This part is one long side of a busbar trunking length. It backs a stack of flat conductors, carries the length between its hangers and is half of the earth path. Measure x along the run from the middle, y outward from the stack's centre and z up.

- The insulated stack, 121 high, bears at y = 14.5.
- Plates close the top and bottom at z = ±68.5. They are held by 6 mm blind rivets at y = 33.5, x = ±105, ±190 and ±361. Longer ones in the same rows, at x = ±70, hold a laminate brace above and below, which ties the two sides together.
- Rivet nuts, 9 mm hexagon, sit above and below at y = 33.5, x = 345 and −328.
- M8 hanger rods pass vertically at y = 56.5, x = ±190.
- Side gaskets seat at y = 61. The housing ends at x = ±370.
- Earth plates are welded to it at both ends.
- Loads: 10.5 kA for 1 s; 29 kN/m outward at a fault's peak; 450 N between hangers.
- Indoors, painted. 800 a year.

The part needs a flat back for the stack and two ledges for the plates, so it is a channel that opens outward. It is laser cut from 1.5 mm galvanised steel and folded at 1.5 mm inside radius. It is 137 high, 46.5 deep and 740 long in one piece, so the earth current meets no joint.

The full section is about 338 mm². The weakest place is at the hangers, where a rivet hole and a rod notch in each flange leave 292 mm². There 10.5 kA is 36 A/mm², which warms the steel by about 60 K in 1 s.

The rod openings are 9 mm slots that run out through the flange's edge. A closed 9 mm hole at y = 56.5 would end exactly on that edge and leave no metal. The nut holes are hexagonal, so the rivet nuts cannot turn. As a beam the channel is hardly loaded, at about 3 MPa. Whether the web stays flat at a fault's peak has to be tested.

The model, in CadQuery:

```python
"""Side channel. It lies on the -Y side: the brief's y, outward, is -Y here."""

import math

import cadquery as cq

SHEET, BEND_R = 1.5, 1.5
WIDTH = 130
HEIGHT = 140
END_X = 370
SEATED = 2.5
ROW_Y = 33.5
END_RIVET_X = 361
RIVET_HOLE = 6.1
BOX_RIVET_X = 105
HANGER_X, HANGER_Y, HANGER_D = 190, 56.5, 9  # ISO 273 for M8 drop rods through both plates; nuts and washers bear on the outer faces
OUTER_NUT_X, INNER_NUT_X = 345, 328  # staggered, so that the covers fit no length that is upside down
NUT_HOLE = 9
BAR_T = 6
EPOXY = 0.25
FILM = 0.25
LINER_T = 0.5
BRACE_PITCH = 140
WRAP = EPOXY + FILM
STACK_PITCH = BAR_T + 2 * WRAP
STACK_Y = 2 * STACK_PITCH
WEB_Y = STACK_Y + LINER_T  # inner face of a web
FLANGE_Z = HEIGHT / 2 - SHEET  # outer face of a channel's flange
SEAT_Y = WIDTH / 2 - SHEET - SEATED  # faces that carry the side gaskets
BOTH = (1, -1)
RIVET_X = (BOX_RIVET_X, HANGER_X, END_RIVET_X)
FLANGE_RIVETS = [(e * x, -ROW_Y) for x in (*RIVET_X, BRACE_PITCH / 2) for e in BOTH]


def block(depth, height, r):
    """Full-length block from the seat towards the web, rounded along the web."""
    return (
        cq.Workplane("XY", origin=(0, -SEAT_Y, 0))
        .box(2 * END_X, depth, height, centered=(True, False, True))
        .edges("|X and >Y")
        .fillet(r)
    )


depth = SEAT_Y - WEB_Y
channel = block(depth, 2 * FLANGE_Z, BEND_R + SHEET).cut(
    block(depth - SHEET, 2 * (FLANGE_Z - SHEET), BEND_R)
)

rivet_holes = (
    cq.Workplane("XY")
    .pushPoints(FLANGE_RIVETS)
    .circle(RIVET_HOLE / 2)
    .extrude(HEIGHT, both=True)
)
nut_holes = (
    cq.Workplane("XY")
    .pushPoints([(OUTER_NUT_X, -ROW_Y), (-INNER_NUT_X, -ROW_Y)])
    .polygon(6, NUT_HOLE / math.cos(math.pi / 6))
    .extrude(HEIGHT, both=True)
)
hanger_slots = (
    cq.Workplane("XY")
    .pushPoints([(e * HANGER_X, -SEAT_Y) for e in BOTH])
    .slot2D(2 * (SEAT_Y - HANGER_Y) + HANGER_D, HANGER_D, 90)
    .extrude(HEIGHT, both=True)
)

result = channel.cut(rivet_holes).cut(nut_holes).cut(hanger_slots)
```
